This part carries a robot's drive wheel on its gearmotor shaft. All distances run outward from the gearbox's mounting face.
- Shaft: 6 mm diameter, ending at 22 mm with a 0.5 mm chamfer; a flat 2.5 mm from the axis covers its last 15 mm.
- A fixed wall fills 0 to 8 mm, with a 22.1 mm bore round the shaft. The gearbox's pilot fills that bore up to 2 mm. Screw heads on a 28 mm circle stand 1.7 mm proud of the wall.
- Wheel: 136 mm in diameter; its boss runs from 22 to 45 mm, bore 18 mm, with two flats 16 mm apart from 33 mm outward.
- Load: 78 N across the axis at 34 mm; torque 0.98 N m driving and up to 2.6 N m in sudden reversal.
- The wheel must run true and come off from outside with one tool.
- 800 a year, for dry indoor use.

The hub is round but for two flats and two cross holes, so it is turned from 6061-T6 bar, then milled and drilled.

The wheel's load tilts the hub on a thin shaft, so I want a long seat. A 16 mm nose reaches into the wall's bore, 1 mm short of the pilot, and makes the 6.02 mm bore 18.6 mm long, three shaft diameters. Play of 0.02 mm then lets a 68 mm radius wobble by 0.07 mm; without the nose it would be 0.12.

One M4 set screw bears on the shaft's flat. A second, a quarter turn round, takes up the play. Both sit in a 22 mm collar, whose outer face locates the wheel at 22 mm.

The spigot is 17.8 mm in diameter, with flats 15.8 apart over its last 12 mm to drive the wheel. It ends 0.5 mm inside the boss, so an M6 screw and washer in its end clamp the wheel and not the hub.

CAD program (CadQuery, mm):

```python
"""Hub. Its axis is z, which points outward; z = 0 is the collar's inner face, 10.5 mm out from the gearbox's mounting face.
STEP_FACE, MOTOR_FACE and HUB_FACE count from the robot's middle."""

import cadquery as cq

M4 = 4
M6 = 6
STEP_FACE = 116
WHEEL_WIDTH = 24
TRACK = 284
WHEEL_BORE = 18
WHEEL_FLATS = 16
HUB_D, HUB_COLLAR, HUB_LENGTH, HUB_FLATS_LENGTH, HUB_PLAY = 22, 11.5, 34, 12, 0.2
HUB_NOSE_D, HUB_NOSE = 16, 7.5  # reaches into the wall's bore, so the seat is three diameters long
HUB_BORE, HUB_PILOT, HUB_THREAD_DEPTH, SET_SCREW_AT, LEAD_IN = 6.02, 5.8, 13, 5.5, 0.5
BRACKET_UPRIGHT = 8
MOTOR_FACE = STEP_FACE - BRACKET_UPRIGHT
SHAFT_D = 6
SHAFT_LENGTH = 22
HUB_FACE = (TRACK - WHEEL_WIDTH) / 2 - HUB_COLLAR
HUB_BORE_DEPTH = MOTOR_FACE + SHAFT_LENGTH - HUB_FACE - LEAD_IN + (SHAFT_D - HUB_PILOT) / 2  # the shaft's chamfer stops the hub here, which sets how far out the wheel sits

spigot, core, pilot = (WHEEL_BORE - HUB_PLAY) / 2, (M6 - 1) / 2, HUB_PILOT / 2
hub = (
    cq.Workplane("XZ")
    .polyline([
        (HUB_BORE / 2 + LEAD_IN, -HUB_NOSE), (HUB_NOSE_D / 2 - LEAD_IN, -HUB_NOSE), (HUB_NOSE_D / 2, LEAD_IN - HUB_NOSE), (HUB_NOSE_D / 2, 0),
        (HUB_D / 2 - LEAD_IN, 0), (HUB_D / 2, LEAD_IN), (HUB_D / 2, HUB_COLLAR), (spigot, HUB_COLLAR),
        (spigot, HUB_LENGTH - LEAD_IN), (spigot - LEAD_IN, HUB_LENGTH), (M6 / 2 + LEAD_IN, HUB_LENGTH), (M6 / 2, HUB_LENGTH - LEAD_IN),
        (M6 / 2, HUB_LENGTH - HUB_THREAD_DEPTH), (core, HUB_LENGTH - HUB_THREAD_DEPTH), (core, HUB_BORE_DEPTH + 1 + 0.6 * (pilot - core)),
        (pilot, HUB_BORE_DEPTH + 1), (pilot, HUB_BORE_DEPTH), (HUB_BORE / 2, HUB_BORE_DEPTH), (HUB_BORE / 2, LEAD_IN - HUB_NOSE),
    ])
    .close()
    .revolve(360, (0, 0, 0), (0, 1, 0))
)

# two flats drive the wheel
flats = (
    cq.Workplane("XY", origin=(0, 0, HUB_LENGTH))
    .rarray(1, HUB_D + WHEEL_FLATS - HUB_PLAY, 1, 2)
    .rect(HUB_D, HUB_D)
    .extrude(-HUB_FLATS_LENGTH)
)
hub = hub.cut(flats)

# set screws, along +y and +x
hub = hub.cut(cq.Workplane("XZ", origin=(0, 0, SET_SCREW_AT)).circle(M4 / 2).extrude(-HUB_D))
hub = hub.cut(cq.Workplane("YZ", origin=(0, 0, SET_SCREW_AT)).circle(M4 / 2).extrude(HUB_D))

result = hub
```
